The front of a robot vacuum's dustbin must swing up for emptying, let air in, and carry the floating suction mouth.

Datum: floor under the robot's middle; x rearward, y across, z up, in mm.
- Hinge pins: 1.5 thick, at x 12.5, z 68.5, inner ends at y ±68.3; their blocks start at ±72.3.
- Bin: front face x 14.9, window y ±66, z 15.6 to 57, with a 3 mm foam gasket round it to be squeezed by 30%.
- Catch: a nib 8 wide under the bin, x 25.6 to 30, upright at the rear, down to z 10.4. The recess round it is 21.2 wide, its roof at z 12.2; from x 32 to 46 it deepens to z 17.2, as a well for a fingertip. No part of the catch below z 10.
- Mouth: two guide bores of 6.6 at x -0.5, y ±54, z 10 to 22. It moves 2 down, stopped by 9 mm washers on 2.9 screws, and 5 up. Sills push it back with up to 15 N.
- Mouth's outlet: y ±40, z 19.5 to 32. Its felt wipes a flat face at x 10.4.

Opened by hand. 150,000 a year.

The catch must flex at every emptying and the posts take knocks, so the door is one polycarbonate moulding.

A plate 2.4 mm thick has its back at x 12.8. That leaves 2.1 mm for the 3 mm gasket, a squeeze of 30%. A 4.2 mm bar along the top takes the pins in 1.6 mm bores. A lip 9 mm deep enters the window with 1.2 mm to spare; it stiffens the plate and shields the gasket from dirt. The inlet is 80 x 9 mm.

The catch is a tongue 20 wide and 1.6 thick along the bin's underside, with an eye for the nib and a tip at x 36, which a finger in the well pulls down. It bends 1.2 mm over 17.2, a strain of 1.5 x 1.6 x 1.2/17.2² = 1%, which polycarbonate stands repeatedly if the root is rounded. A sharp corner where the tongue's top, the stretched side, meets the plate would at least double the strain there and crack in time. So that corner has a radius of 0.8 mm, half the tongue's thickness; it ends at z 12.4, where the gasket begins.

Two ears with gussets reach forward and carry the 6 mm posts. Their undersides at z 27 stop the mouth's rise, and the posts end at z 8, where the washers stop its drop. Even with 7.5 N on each at floor level, 27 mm below the root, the posts see about 8 MPa.

CAD program (CadQuery, mm):

```python
"""Dirt door. The bin's front: it carries the mouth and swings up for emptying. Its x lies across the robot, its y points up and its z to the rear."""

import math
import cadquery as cq

DRAFT = 0.6
PC_PILOT = 2.55  # for a 2.9 tapping screw in polycarbonate
UNDER_Z = 10
BIN_WALL = 2.4
DOOR_PIN_RUN = 1.6
DOOR_PIN_L = 10
HINGE_BLOCK = 6.3
DIRT_X, DIRT_HALF, DIRT_PIN, DIRT_BAR_D = 10.4, 72, (12.5, 68.5), 4.2
DIRT_WINDOW, DIRT_LIP = (66, 15.6, 57), 9  # half width, sill, head
TONGUE_W, TONGUE_T, TONGUE_CATCH, TONGUE_TIP, NIB_W = 20, 1.6, 30, 36, 8
TONGUE_ROOT = 0.8  # radius on the stretched side; it ends where the gasket begins
INLET_W, INLET_Z, INLET_TOP = 80, 22, 32.5
MOUTH_POST = (-0.5, 54)
MOUTH_POST_D = 6
MOUTH_POST_Z = 8
MOUTH_EAR_Z = 27
TUNNEL_TOP = 42.5
SIDES = (-1, 1)  # left, right


def dirt_window(grow):
    half, sill, head = DIRT_WINDOW
    return cq.Sketch().rect(2 * (half + grow), head - sill + 2 * grow).vertices().fillet(4 + grow)


back, (pin_x, pin_z), (post_x, post_y) = DIRT_X + BIN_WALL, DIRT_PIN, MOUTH_POST
nose = post_x - 4.6

door = (
    cq.Workplane("XY", origin=(0, UNDER_Z, DIRT_X))
    .box(2 * DIRT_HALF, pin_z - UNDER_Z, BIN_WALL, centered=(True, False, False))
    .edges("|Z and <Y")
    .fillet(2)
)

# hinge bar
bar = cq.Workplane("YZ", origin=(0, pin_z, pin_x)).circle(DIRT_BAR_D / 2).extrude(DIRT_HALF, both=True)
door = door.union(bar)
pin_end = DIRT_HALF + HINGE_BLOCK - DOOR_PIN_L - 0.3
for side in SIDES:
    pin_hole = (
        cq.Workplane("YZ", origin=(side * pin_end, pin_z, pin_x))
        .circle(DOOR_PIN_RUN / 2)
        .extrude(side * (90 - pin_end))
    )
    door = door.cut(pin_hole)

# A lip that stiffens the door and shields the gasket; then the inlet, and the tongue with its eye
window = cq.Workplane("XY", origin=(0, (DIRT_WINDOW[1] + DIRT_WINDOW[2]) / 2, back))
lip = window.placeSketch(dirt_window(-1.2)).extrude(DIRT_LIP, taper=1, combine=False)
lip = lip.cut(window.placeSketch(dirt_window(-2.8)).extrude(DIRT_LIP, taper=-1, combine=False))
door = door.union(lip)

inlet = (
    cq.Workplane("XY", origin=(0, INLET_Z + 1.5, DIRT_X))
    .box(INLET_W, INLET_TOP - INLET_Z - 1.5, BIN_WALL, centered=(True, False, False))
    .edges("|Z")
    .fillet(2)
)
door = door.cut(inlet)

top, lean = UNDER_Z + TONGUE_T, (TONGUE_TIP - back) * math.tan(math.radians(DRAFT))
tongue = (
    cq.Workplane("YZ")
    .polyline([
        (UNDER_Z, back - 1), (top + 1, back - 1), (top + 1, back), (top, back),
        (top - lean, TONGUE_TIP), (UNDER_Z + lean, TONGUE_TIP), (UNDER_Z, back),
    ])
    .close()
    .extrude(90, both=True)
    .edges(cq.selectors.NearestToPointSelector((0, top, back)))
    .fillet(TONGUE_ROOT)
)
tongue_sides = (
    cq.Workplane("XY", origin=(0, 45, DIRT_X))
    .rect(TONGUE_W, 90)
    .extrude(TONGUE_TIP - DIRT_X, taper=DRAFT)
)
door = door.union(tongue.intersect(tongue_sides))

tongue_eye = (
    cq.Workplane("XY", origin=(0, -10, TONGUE_CATCH - 4.5))
    .box(NIB_W + 1, top + 10, 4.55, centered=(True, False, False))
    .edges("|Y")
    .fillet(0.4)
)
door = door.cut(tongue_eye)

# Ears with gussets, and the posts on which the mouth floats
above_ear = cq.Workplane("XY", origin=(0, MOUTH_EAR_Z, 0)).box(180, 63, 40, centered=(True, False, True))
gusset = (
    cq.Workplane("YZ")
    .polyline([(MOUTH_EAR_Z + 2, DIRT_X), (TUNNEL_TOP - 2, DIRT_X), (MOUTH_EAR_Z + 2, nose)])
    .close()
    .extrude(90, both=True)
)
for side in SIDES:
    ear = (
        cq.Workplane("YX", origin=(side * post_y, MOUTH_EAR_Z + 1.4, DIRT_X))
        .rect(3.2, 9.2)
        .extrude(DIRT_X - nose, taper=DRAFT)
    )
    rib = (
        cq.Workplane("YX", origin=(side * post_y, 45, DIRT_X))
        .rect(90, 1.8)
        .extrude(DIRT_X - nose, taper=DRAFT)
    )
    door = door.union(ear.intersect(above_ear)).union(rib.intersect(gusset))

posts = cq.Workplane("ZX", origin=(0, MOUTH_POST_Z, 0)).pushPoints([(post_x, side * post_y) for side in SIDES])
post_l = MOUTH_EAR_Z - MOUTH_POST_Z
door = door.union(posts.circle(MOUTH_POST_D / 2).extrude(post_l, taper=-DRAFT, combine=False))
door = door.cut(posts.circle(PC_PILOT / 2).extrude(post_l, taper=DRAFT, combine=False))

result = door
```
